This piece links a levelling rod of a palletizing arm to the bar under its wrist. Taking the wrist's axis as datum, the rod's 15 mm pin lies 100 mm behind it at the same height. The pin enters the piece by 17.5 mm, and a screw and washer on the far side must pull it tight. The rod moves 2 mm in front of the piece. The bar bears on its lower end, 52 mm below the datum; it is 48 mm wide, has a step 18 mm wide across its end, and brings two M8 screws 26 mm apart, with a sliding hole for a 6 mm dowel between them. For the arm's swing, allow 270 N across the piece, 79 mm below the datum. Indoors; five a year.

The bar's step asks for 18 mm, and so does the pin: it then ends 0.5 mm inside, and its screw clamps the joint. So the whole leg is one flat L, cut from mild steel plate and milled.

The upright is 48 mm wide, like the bar. The arm to the pin is 40 mm deep and ends in an eye of 32 mm radius. The corner has a 30 mm radius, and all inside corners are blended at 15 mm.

The force acts across the plate, its weak way. At the datum it gives 270 x 79 = 21 N m, which bends the upright with 21,000 / 2,592 = 8 MPa and twists the arm with about 7 MPa. The pin lies 100 mm behind, so the force also bends the arm: 270 x 100 = 27 N m, or 27,000 / 2,160 = 12.5 MPa at most. Mild steel is ample.

The lower end has two M8 threads 15 mm deep, with 5 mm of metal on either side, and a pressed dowel between them that sets the position.

The part in OpenSCAD (millimetres):

```openscad
// Wrist near leg. It lies flat: the wrist's axis is x = y = 0, y points up, and the rod runs on the +z side.

$fn = 96;

OFFSET = 100;  // the rod's pin behind the wrist's axis
LEAD_IN = 0.5;
GRIP = 0.02;  // off a bore that a bearing or dowel is pressed into
PITCH = 1.25;  // M8
DOWEL_D = 6;  // pressed into one piece, a sliding fit in the other
DOWEL_LONG = 16;
DOWEL_TIGHT = DOWEL_D - GRIP;
THICK = 18;
POST_BOTTOM = 68;
LEG_WIDE = 48;
LEG_KNUCKLE = 32;
LEG_BLEND = 30;
LEG_SCREWS = [-13, 13];
LEG_THREAD = 15;
BAR_REBATE = 2;
ROD_PIN_D = 15;
WRIST_LEG_END = -POST_BOTTOM + THICK - BAR_REBATE;
CRANK_WIDE = LEG_WIDE - 8;
eps = 0.01;

// Holes enter at z = 0 and go down.
module hole(d, depth) {
    translate([0, 0, -depth])
        cylinder(d = d, h = depth + eps);
}

// A bore that fits, with its lead-in.
module seat(d, depth) {
    hole(d, depth);
    translate([0, 0, -LEAD_IN])
        cylinder(r1 = d / 2, r2 = d / 2 + LEAD_IN + eps, h = LEAD_IN + eps);
}

// A blind thread, drilled three pitches deeper.
module tapped(thread, depth) {
    hole(thread, depth);
    hole(thread - PITCH, depth + 3 * PITCH);
}

// For a dowel that goes in so deep.
module dowel_hole(d, depth = DOWEL_LONG / 2) {
    seat(d, depth + 1.5);
}

// Straight bars and round eyes, blended where they meet.
module leg_outline(blend) {
    offset(r = -blend) offset(delta = blend) {
        translate([-LEG_WIDE / 2, WRIST_LEG_END])
            square([LEG_WIDE, -WRIST_LEG_END]);
        translate([-OFFSET, -CRANK_WIDE / 2])
            square([OFFSET, CRANK_WIDE]);
        circle(LEG_KNUCKLE - 2);
        translate([-OFFSET, 0])
            circle(LEG_KNUCKLE);
    }
}

module leg_threads(end) {
    translate([0, end, THICK / 2]) rotate([90, 0, 0]) {
        for (x = LEG_SCREWS)
            translate([x, 0, 0])
                tapped(8, LEG_THREAD);
        dowel_hole(DOWEL_TIGHT);
    }
}

difference() {
    linear_extrude(THICK)
        leg_outline(LEG_BLEND / 2);
    translate([-OFFSET, 0, THICK])
        seat(ROD_PIN_D, THICK + eps);
    leg_threads(WRIST_LEG_END);
}
```
